A pallet stacker's two support legs slide into a pallet's openings. Each leg needs a front end that steers it past the pallet's blocks.

- The leg ends in two upright side plates, 10 thick, with outer faces 130 apart. They stand from 20 to 80 above the floor, and their front edges are square. These edges are the datum.
- A fork lies 4 above the leg. From 52 ahead of the datum its inside narrows from 167 wide, by 18° on each side.
- Reach no more than 150 ahead of the datum.
- At the tip, stay at least 40 above the floor, to ride over debris.
- Withstand a 4.2 kN push on the tip, the truck's peak traction.
- Indoor use, with frequent knocks and scrapes.
- 1,200 a year.

A blunt end would catch on the blocks, so the nose is a point. One strip of 10 mm plate, as thick as the side plates, is laser cut, folded once and tumbled. Mild steel takes this sharp fold more readily than a stronger grade.

Each wing leans 22.5°, and the inside radius is 15. The tip then lies about 120 ahead of the datum, inside the 150 allowed, and it narrows faster than the fork around it.

The strip is 60 high, like the leg. Its lower edge climbs 26 along each wing, so the tip clears the floor by 46. The slope is cut in the flat blank and costs no extra step.

The strip's ends are square to its own faces. Against the square side plates they leave a groove that opens to 3.8 at the outside, ready for the weld.

At the tip the strip is 34 high. A 4.2 kN push spreads the wings with 4,200 / 2 x tan 22.5° = 870 N, about 32 from the rounded fold. That bends it by 28 Nm, or 28,000 / (34 x 10² / 6) = 49 MPa, so knocks rather than strength set the thickness.

The model, in FreeCAD:

```python
"""Leg nose, pointing toward -x. The side plates' front edges are at x = 3.8, and z = 0 is 20 above the floor."""

import math
import FreeCAD as App
import Part
from FreeCAD import Vector

LEG_W = 110
LEG_H = 60
LEG_CHEEK_T = 10
NOSE_ANGLE, NOSE_RADIUS = 22.5, 15
NOSE_HALF = LEG_W / 2 + LEG_CHEEK_T
NOSE_PATH = [Vector(0, NOSE_HALF, 0), Vector(-NOSE_HALF / math.tan(math.radians(NOSE_ANGLE)), 0, 0), Vector(0, -NOSE_HALF, 0)]
Z = Vector(0, 0, 1)


def bent_section(path, t, radius):
    """Sheet of thickness t on the left of the path, bent with that inside radius."""
    start, tip, end = path
    u, v = (start - tip).normalize(), (end - tip).normalize()
    middle = (u + v).normalize()
    outer = radius + t
    centre = tip + middle * (outer / math.sin(u.getAngle(v) / 2))
    left_1, left_2 = Z.cross(tip - start).normalize(), Z.cross(end - tip).normalize()
    curves = [
        Part.LineSegment(start, centre - left_1 * outer),
        Part.Arc(centre - left_1 * outer, centre - middle * outer, centre - left_2 * outer),
        Part.LineSegment(centre - left_2 * outer, end),
        Part.LineSegment(end, end + left_2 * t),
        Part.LineSegment(end + left_2 * t, centre - left_2 * radius),
        Part.Arc(centre - left_2 * radius, centre - middle * radius, centre - left_1 * radius),
        Part.LineSegment(centre - left_1 * radius, start + left_1 * t),
        Part.LineSegment(start + left_1 * t, start),
    ]
    return Part.Face(Part.Wire([c.toShape() for c in curves]))


def pointed_nose(path, t, radius, height, start, end, rise):
    """A strip bent to a point, whose lower edge rises between start and end along each wing."""
    strip = bent_section(path, t, radius).extrude(Z * height)
    along = (path[1] - path[0]).normalize()
    across = Z.cross(along)
    corners = [(start, 0), (end, rise), (2 * end, rise), (2 * end, 0), (start, 0)]
    profile = Part.makePolygon([path[0] + along * x + Z * z - across * 60 for x, z in corners])
    half_space = Part.makeBox(600, 300, 200, Vector(-400, 0, -100))
    cut = Part.Face(profile).extrude(across * 120).common(half_space)
    return strip.cut([cut, cut.mirror(Vector(0, 0, 0), Vector(0, 1, 0))]).removeSplitter()


result = pointed_nose(NOSE_PATH, LEG_CHEEK_T, NOSE_RADIUS, LEG_H, 20, 100, 26)
Part.show(result)
```
